A servo motor's laminated stator, 150 mm long over its end plates, has a 9.1 mm hole through each of four corners. What goes into these holes must tie the sheets together once a laser has welded it to them through 1.2 mm of steel, and must anchor the housings at both ends. An M6 bolt enters it 12.3 mm deep at the front and 11.3 mm at the rear, each tightened to about 9 kN. It also carries the protective earth. 20,000 are needed a year.

Bright round bar of 9 mm slides freely into the 9.1 mm hole, so the sheets can be pressed to length around it. Faced to 150 mm, it sets that length. S355 welds well to the sheets and makes a sound earth path.

Each end gets an M6 thread 18 mm deep, which leaves more than 5 mm beyond the tip of the longer bolt. The drill goes 3 mm deeper for the tap. The rest of the bar stays solid.

The thread leaves a ring of 9 mm outside and 6 mm inside, 35 mm². If the bar alone took the 9 kN, that would be 255 MPa against a yield of 355. The holes are drilled and tapped after welding, under a jig, so they are true to the finished stator and not to a loose bar. Chamfers of 0.5 mm at the ends lead it through the sheets.

CAD program (build123d, mm):

```python
"""Stator bar."""

import math
from build123d import *

STACK_LENGTH = 150
PITCH = {3: 0.5, 4: 0.7, 5: 0.8, 6: 1, 8: 1.25}
LEAD = 0.5  # lead-in chamfers
BAR_D = 9
BAR_THREAD = 18


def corner(before, point, after):
    """A corner as the path takes it: its point, or start, middle and end of the arc that rounds it."""
    p = Vector(point[:2])
    if len(point) < 3:
        return [p]
    a, b = (Vector(before[:2]) - p).normalized(), (Vector(after[:2]) - p).normalized()
    r, half = point[2], math.radians(a.get_angle(b)) / 2
    return [p + a * (r / math.tan(half)), p + (a + b).normalized() * (r / math.sin(half) - r), p + b * (r / math.tan(half))]


def outline(points, plane=Plane.XY):
    """A sketch through corner points; a third number rounds that corner."""
    if sum(a[0] * b[1] - a[1] * b[0] for a, b in zip(points, points[1:] + points[:1])) < 0:
        points = points[::-1]
    corners = [corner(*three) for three in zip(points[-1:] + points, points, points[1:] + points[:1])]
    edges = []
    for this, following in zip(corners, corners[1:] + corners[:1]):
        edges += [Edge.make_three_point_arc(*this)] if len(this) > 1 else []
        edges += [Edge.make_line(this[-1], following[0])] if (this[-1] - following[0]).length > 1e-6 else []
    return Sketch([plane * Face(Wire(edges))])


def section(points):
    """A half section (radius, z) to revolve about Z."""
    return outline(points, Plane.XZ)


def level(z):
    return Plane.XY.offset(z)


def tan(angle):
    return math.tan(math.radians(angle))


def drilled(d, depth, flat=False):
    """Half section of a drilled hole that goes down from z = 0."""
    return [(0, 0), (d / 2, 0), (d / 2, -depth), (0, -depth - (0 if flat else d / 2 * tan(20)))]


def tap_drill(d):
    return round(d - PITCH[d] + 0.01, 1)


def drill_depth(d, thread):
    return thread + 3 * PITCH[d]


def tapped(d, thread):
    """Half section of a blind tapped hole, plain at its major diameter."""
    return [(0, 0), (d / 2, 0), (d / 2, -thread), (tap_drill(d) / 2, -thread), *drilled(tap_drill(d), drill_depth(d, thread))[-2:]]


def holes(profile, plane, centres):
    """The solids of a pattern of holes that go into the plane."""
    with BuildPart() as hole:
        revolve(section(profile), Axis.Z)
    return [plane.location * Pos(x, y) * hole.part.solid() for x, y in centres]


def underside(z):
    """A plane that looks toward -Z; its X is the piece's, its Y the piece's -Y."""
    return Plane((0, 0, z), x_dir=(1, 0, 0), z_dir=(0, 0, -1))


CENTRE = [(0, 0)]

with BuildPart() as part:
    Cylinder(BAR_D / 2, STACK_LENGTH, align=(Align.CENTER, Align.CENTER, Align.MIN))
    chamfer(part.edges().filter_by(GeomType.CIRCLE), LEAD)
    add(holes(tapped(6, BAR_THREAD), level(STACK_LENGTH), CENTRE) + holes(tapped(6, BAR_THREAD), underside(0), CENTRE), mode=Mode.SUBTRACT)

result = part.part
```
